The fixed base of a slewing robot arm, 150 a year. Datum: underside, on the slewing axis. Below, it meets a faced plate with M24 threads at (±370, ±295) and (±295, ±370) mm and 20 mm pins at (365, 365) and (−365, −365). Above, at 200 mm, sits the reducer: 180 mm spigot, twelve M16 threads on a 280 mm circle, and an oil drain below. A zeroing gauge stands at (267, 0), also at 200 mm. The column's stop dog sweeps radii 242 to 314 mm at heights 260 to 320, and its screw heads reach out to 325. It pushes a loose stop, 60 mm wide, 18° each way about the rear, into buffers with M10 studs, 110 kN each, at radius 287 and height 235. Two cable connectors at the rear feed a tube on the axis. Four more lines, up to 20 mm thick, come in at a rear corner and rise through the same tube. An earth lead (M8) and a transport bracket (M16) are screwed on. The arm tilts the base with 30 kN m. Sawdust gets everywhere.

Reducer seat, stop channel and cable entry have to be one stiff, hollow piece. Ductile iron, sand-cast on one core, gives that at 150 a year; a weldment would need many fitted plates.

An eight-sided pyramid with 20 mm walls spreads the tilting moment from the reducer to an 830 mm square foot. Tilted over a corner, the worst bolt sees 30 × 0.47 / 0.896 = 16 kN. The top is machined to 36 mm thick, and the reducer's screws come up through it from inside. Four windows on the diagonals let cables in and a hand reach the drain.

Behind the axis, a milled channel guides the loose stop between radii 262 and 322 mm. Its 25 mm end walls hold the buffers, whose 110 kN at 287 mm make 32 kN m. Two 20 mm holes let sawdust fall out.

A tower at the rear takes the connectors. It rises to 325 mm, above the dog's path, and its lid shuts the stop in.

The model, in FreeCAD:

```python
"""Base frame."""

import math
import FreeCAD as App
import Part
from FreeCAD import Vector

A1_RANGE = (-185, 185)
X, Y, Z = Vector(1, 0, 0), Vector(0, 1, 0), Vector(0, 0, 1)
PITCH = {3: 0.5, 4: 0.7, 5: 0.8, 6: 1, 8: 1.25, 10: 1.5, 12: 1.75, 16: 2, 20: 2.5, 24: 3}
TAP_DRILL = {3: 2.5, 4: 3.3, 5: 4.2, 6: 5, 8: 6.8, 10: 8.5, 12: 10.2, 16: 14, 20: 17.5, 24: 21}
CLEARANCE = {3: 3.4, 4: 4.5, 5: 5.5, 6: 6.6, 8: 9, 10: 11, 12: 13.5, 16: 17.5, 20: 22, 24: 26}
LEAD_IN = 0.5  # chamfer at seats, spigots and shaft ends
DRAFT = math.tan(math.radians(2))


def pos(x, y, z):
    return App.Placement(Vector(x, y, z), App.Rotation())


def rot(axis, angle):
    return App.Placement(Vector(0, 0, 0), App.Rotation(axis, angle))


def facing(point, out):
    """A place at point whose z runs along out."""
    x = Y if abs(out.x) > 0.9 else X - out * out.x
    return App.Placement(Vector(*point), App.Rotation(x, out.cross(x), out, "ZXY"))


def polar(r, angle):
    return r * math.cos(math.radians(angle)), r * math.sin(math.radians(angle))


def ring(count, d, z=0, start=0):
    return [(*polar(d / 2, start + 360 * k / count), z) for k in range(count)]


def grid(xs, ys, zs):
    return [(x, y, z) for x in xs for y in ys for z in zs]


class Cut:
    """Like holes, entered at points against out. kind: drill, tap, ream, bore (a seat with a lead-in) or face (cleared from depth above the points)."""

    def __init__(self, kind, points, out, d, depth, through=False):
        self.kind, self.points, self.out = kind, [Vector(*p) for p in points], out
        self.d, self.depth, self.through = d, depth, through

    def moved(self, place):
        points = [place.multVec(p) for p in self.points]
        return Cut(self.kind, points, place.Rotation.multVec(self.out), self.d, self.depth, self.through)

    def outline(self):
        r = self.d / 2
        if self.kind == "face":
            return [(0, self.depth), (r, self.depth), (r, 0), (0, 0)]
        mouth = [(0, 0), (r + LEAD_IN, 0), (r, -LEAD_IN)] if self.kind == "bore" else [(0, 0), (r, 0)]
        if self.through:
            return [*mouth, (r, -self.depth), (0, -self.depth)]
        # a blind thread, with its drilled hole below
        core, deep = TAP_DRILL[self.d], self.depth + 3 * PITCH[self.d]
        return [*mouth, (r, -self.depth), (core / 2, -self.depth), (core / 2, -deep), (0, -deep - 0.3 * core)]


class Bolts:
    """A screwed joint: heads bear at points and face out; grip is what lies between head and thread. A set screw's points are on its socket's face."""
    # Grade 12.9 at the reducer and the stops, 8.8 elsewhere; all are set with thread lock, which also seals the threads that reach oil

    def __init__(self, size, length, grip, points, out=Z):
        self.size, self.length, self.grip = size, length, grip
        self.points, self.out = [Vector(*p) for p in points], out

    def moved(self, place):
        points = [place.multVec(p) for p in self.points]
        return Bolts(self.size, self.length, self.grip, points, place.Rotation.multVec(self.out))

    def below(self, depth):
        return [p - self.out * depth for p in self.points]

    def clear(self):
        return Cut("drill", self.points, self.out, CLEARANCE[self.size], self.grip, True)

    def tap(self, wall=None):
        return Cut("tap", self.below(self.grip), self.out, self.size, wall or math.ceil(self.length - self.grip + 2 * PITCH[self.size]), bool(wall))


def turned(corners):
    """A round piece about Z, from (radius, z) corners."""
    points = [Vector(r, 0, z) for r, z in corners]
    return Part.Face(Part.makePolygon(points + points[:1])).revolve(Vector(0, 0, 0), Z, 360)


def machine(shape, cuts):
    """Takes the cuts out of the shape."""
    for cut in cuts:
        cutter = turned(cut.outline())
        shape = shape.cut([cutter.transformed(facing(p, cut.out).toMatrix()) for p in cut.points])
    return shape


def line(a, b):
    return Part.LineSegment(a, b).toShape()


def arc(a, b, c):
    return Part.Arc(a, b, c).toShape()


def outline(points, radius):
    """The wire of a polygon, its corners rounded."""
    points = [Vector(x, y, 0) for x, y in points]
    corners = []
    for k, p in enumerate(points):
        a = (points[k - 1] - p).normalize()
        b = (points[(k + 1) % len(points)] - p).normalize()
        half = a.getAngle(b) / 2
        reach = radius / math.tan(half)
        middle = (a + b).normalize() * (radius / math.sin(half) - radius)
        corners.append((p + a * reach, p + middle, p + b * reach))
    edges = []
    for k, corner in enumerate(corners):
        edges += [arc(*corner), line(corner[2], corners[(k + 1) % len(corners)][0])]
    return Part.Wire(edges)


def oblong(x0, x1, y0, y1, radius):
    return outline([(x0, y0), (x1, y0), (x1, y1), (x0, y1)], radius)


def stacked(shape, levels):
    """Wires for a ruled loft: shape(inset) at each (z, inset)."""
    return [shape(inset).translated(Vector(0, 0, z)) for z, inset in levels]


def loft(wires):
    return Part.makeLoft(wires, True, True)


CARTRIDGE_L = 49
PROBE_GAP = 2
GAUGE_BLOCK = (46, 52, 44)
GAUGE_REACH = PROBE_GAP + CARTRIDGE_L - GAUGE_BLOCK[0] / 2  # from the notched face to the block's middle
GAUGE_SCREWS = Bolts(8, 50, 35, grid([0], [-16, 16], [35]))

OVERRUN = 2
ARM_BUFFER = (40, 50)
ARM_BUFFER_STUD = (10, 12)

A1_GEAR_RIM, A1_GEAR_SPIGOT = 478, 180  # diameters
A1_OUTPUT_BOLTS = Bolts(16, 60, 36, ring(12, 280, 36, 15))
EARTH_SCREW = Bolts(8, 16, 2, [(0, 0, 2)])
FOOT_BOLTS = Bolts(24, 55, 26, [(sx * a, sy * b, 26) for sx in (-1, 1) for sy in (-1, 1) for a, b in ((370, 295), (295, 370))])
BASE_PINS = [(365, 365), (-365, -365)]  # a dowel places the base, and a diamond pin clocks it
FOOTPRINT, BASE_FOOT, BASE_TOP, BASE_WALL = 830, 28, 200, 20
PYRAMID = ((20, 404, 184), (182, 252, 104))  # z, middle to a flat, half its width
TOWER = ((20, -412, -255, 130), (325, -385, -255, 115))  # z, back, front, half width
TOWER_WALL = 16
DOG_WAY_R = 338
A1_AT = facing((0, 0, BASE_TOP), -Z)  # in the base's frame
TOWER_LEAN = math.degrees(math.atan2(TOWER[1][1] - TOWER[0][1], TOWER[1][0] - TOWER[0][0]))
PANEL_AT = pos(TOWER[0][1], 0, TOWER[0][0]) * rot(Y, TOWER_LEAN) * facing((0, 0, 150), -X)  # connector panel on the tower's back
PANEL_T = 4
PANEL_SCREWS = Bolts(6, 12, PANEL_T, grid([-84, 84], [-95, 95], [PANEL_T]))
TOWER_LID_AT = pos(0, 0, TOWER[1][0])
TOWER_SCREWS = Bolts(6, 16, PANEL_T, [(x, side * y, PANEL_T) for x, y in ((-377, 60), (-340, 107)) for side in (-1, 1)])
A1_GAUGE_AT = pos(A1_GEAR_RIM / 2 + GAUGE_REACH, 0, BASE_TOP)
CHANNEL_R, CHANNEL_OUTSIDE, CHANNEL_END_WALL, CHANNEL_CORNER = (262, 322), (250, 340), 25, 9
CHANNEL_FOOT, CHANNEL_FLOOR, CHANNEL_TOP = 60, 212, 252
TRAILER_HALF = 10
TRAILER_LEAD = 11
TRAILER_TRAVEL = A1_RANGE[1] + OVERRUN + TRAILER_LEAD - 180
A1_BUFFER_R, A1_BUFFER_Z = 287, 235
A1_BUFFERS = [rot(Z, 180 + side * (TRAILER_TRAVEL + TRAILER_HALF)) * facing((A1_BUFFER_R, side * ARM_BUFFER[1], A1_BUFFER_Z), Y * -side) for side in (-1, 1)]
A1_BUFFER_THREAD = Cut("tap", [(0, 0, -CHANNEL_END_WALL - 1)], -Z, ARM_BUFFER_STUD[0], CHANNEL_END_WALL + 1, True)
CHIP_HOLES = Cut("drill", grid([-290], [-65, 65], [CHANNEL_FLOOR]), Z, 20, BASE_WALL, True)  # sawdust falls out of the channel here
EARTH_AT = pos(-388, -230, FOOT_BOLTS.grip) * rot(Z, 180)  # a bare spot face for the earth lead
FLANK_LEAN = math.degrees(math.atan2(PYRAMID[0][1] - PYRAMID[1][1], PYRAMID[1][0] - PYRAMID[0][0]))
FLANK_AT = pos(-115, -PYRAMID[0][1], PYRAMID[0][0]) * rot(X, -FLANK_LEAN) * facing((0, 0, 55), -Y)
FLANK_PLUG = Bolts(16, 16, 0, [(0, 0, 0)])  # it closes the thread for the transport bracket
BASE_CUTS = [
    Cut("face", [(0, 0, BASE_TOP)], Z, 410, 5), Cut("bore", [(0, 0, BASE_TOP)], Z, A1_GEAR_SPIGOT, 36, True),
    Cut("face", [*FOOT_BOLTS.points, EARTH_AT.Base], Z, 50, 4), FOOT_BOLTS.clear(), EARTH_SCREW.moved(EARTH_AT).tap(),
    Cut("ream", [(*p, BASE_FOOT) for p in BASE_PINS], Z, 20, BASE_FOOT, True),
    Cut("face", [A1_GAUGE_AT.Base], Z, 80, 5), GAUGE_SCREWS.moved(A1_GAUGE_AT).tap(), TOWER_SCREWS.moved(TOWER_LID_AT).tap(),
    Cut("face", [(0, 0, BASE_TOP - 36)], -Z, 320, 5), A1_OUTPUT_BOLTS.moved(A1_AT).clear(), PANEL_SCREWS.moved(PANEL_AT).tap(TOWER_WALL + 1),
    *[A1_BUFFER_THREAD.moved(place) for place in A1_BUFFERS], CHIP_HOLES, FLANK_PLUG.moved(FLANK_AT).tap(BASE_WALL + 1)]


def octagon(z, flat, half, radius):
    points = [(flat, -half), (flat, half), (half, flat), (-half, flat), (-flat, half), (-flat, -half), (-half, -flat), (half, -flat)]
    return outline(points, radius).translated(Vector(0, 0, z))


def between(rows, z):
    (z0, *a), (z1, *b) = rows
    return z, *(p + (q - p) * (z - z0) / (z1 - z0) for p, q in zip(a, b))


def tower_section(z, inset=0):
    _, back, front, half = between(TOWER, z)
    section = oblong(back + inset, front - inset + DRAFT * (TOWER[1][0] - z) / 2, inset - half, half - inset, 22 - inset)
    return section.translated(Vector(0, 0, z))


def curved(radii, half, past, radius, inset=0):
    """The wire of a part of a ring behind A1, half degrees to each side; its ends lie parallel to the radii there, and past further on."""
    inner, outer, past = radii[0] + inset, radii[1] - inset, past - inset

    def corner(r, centre_r, side):
        """A rounded corner: its points on the ring's arc, in the middle and on the end."""
        along = Vector(*polar(1, 180 + side * half), 0)
        across = Z.cross(along) * side
        reach = math.sqrt(centre_r ** 2 - (past - radius) ** 2)
        centre = along * reach + across * (past - radius)
        on_arc = centre * (r / centre_r)
        on_end = along * reach + across * past
        middle = centre + (on_arc + on_end - centre * 2).normalize() * radius
        return on_arc, middle, on_end

    a, b = (corner(inner, inner + radius, side) for side in (-1, 1))
    c, d = (corner(outer, outer - radius, side) for side in (-1, 1))
    return Part.Wire([
        arc(c[0], Vector(-outer, 0, 0), d[0]), arc(*d), line(d[2], b[2]), arc(*b[::-1]),
        arc(b[0], Vector(-inner, 0, 0), a[0]), arc(*a), line(a[2], c[2]), arc(*c[::-1])])


def channel_section():
    return curved(CHANNEL_R, TRAILER_TRAVEL + TRAILER_HALF, ARM_BUFFER[1], CHANNEL_CORNER)


def channel_outside(inset):
    return curved(CHANNEL_OUTSIDE, TRAILER_TRAVEL + TRAILER_HALF, ARM_BUFFER[1] + CHANNEL_END_WALL, CHANNEL_CORNER, inset)


def base_skin():
    half = FOOTPRINT / 2
    skin = loft(stacked(lambda i: oblong(i - half, half - i, i - half, half - i, 45 - i), [(0, 0), (BASE_FOOT - 3, 0.9), (BASE_FOOT, 4)]))
    skin = skin.fuse(loft([octagon(*PYRAMID[0], 50), octagon(*PYRAMID[1], 50), octagon(PYRAMID[1][0] + 8, PYRAMID[1][1] - 18, PYRAMID[1][2] - 7, 50)]))
    skin = skin.fuse(loft([tower_section(TOWER[0][0]), tower_section(TOWER[1][0])]))
    skin = skin.cut(cone(0, 0, DOG_WAY_R + 3, TOWER[1][0] + 6, CHANNEL_TOP))
    skin = skin.fuse(loft(stacked(channel_outside, [(CHANNEL_FOOT, 0.6 * DRAFT * (CHANNEL_FOOT - CHANNEL_TOP)), (CHANNEL_TOP, 0)])))
    channel = Part.Face(channel_section()).extrude(Z * (CHANNEL_TOP - CHANNEL_FLOOR))
    skin = skin.cut(channel.translated(Vector(0, 0, CHANNEL_FLOOR)))
    skin = skin.fuse(turned([(0, BASE_TOP), (200, BASE_TOP), (201, 175), (0, 175)]))
    skin = skin.fuse(Part.makeCone(42, 36, 100, A1_GAUGE_AT.Base - Z * 100))  # boss for the A1 gauge
    return skin.removeSplitter()


def base_room():
    roof, inset = BASE_TOP - 38, BASE_WALL * 1.37
    under, behind, top = CHANNEL_FLOOR - BASE_WALL, DOG_WAY_R + TOWER_WALL, TOWER[1][0] + 6
    inner = lambda z: (z, between(PYRAMID, z)[1] - inset, between(PYRAMID, z)[2] - inset * 0.41, 30)
    window = Part.Face(outline([(-105, 52), (105, 52), (72, 150), (-72, 150)], 22)).extrude(Z * 200)
    room = loft([tower_section(30, TOWER_WALL), tower_section(top, TOWER_WALL)])
    room = room.cut(turned([(0, under), (CHANNEL_OUTSIDE[1], under), (behind, CHANNEL_TOP), (behind, top), (0, top)]))
    room = room.fuse(loft([octagon(-6, *inner(20)[1:]), octagon(*inner(20)), octagon(*inner(roof))]))
    for k in range(4):
        room = room.fuse(window.transformed((rot(Z, 45 + 90 * k) * facing((215, 0, 0), X)).toMatrix()))
    opening = Part.Face(oblong(-66, 66, -72, 72, 10)).extrude(Z * 30)
    room = room.fuse(opening.transformed((PANEL_AT * pos(0, 0, -25)).toMatrix()))
    room = room.fuse(Part.makeCylinder(87, 100, Vector(0, 0, roof - 50)))
    return room.removeSplitter()


def cone(x, y, r, z0, z1):
    """A cone from z0, where its radius is r, narrowing by the draft toward z1; here it clears the stop dog's way."""
    tall = abs(z1 - z0)
    return Part.makeCone(r, r - DRAFT * tall, tall, Vector(x, y, z0), Vector(0, 0, z1 - z0))


base = base_skin().cut(base_room())
base = machine(base, BASE_CUTS)

result = base.removeSplitter()
Part.show(result)
```
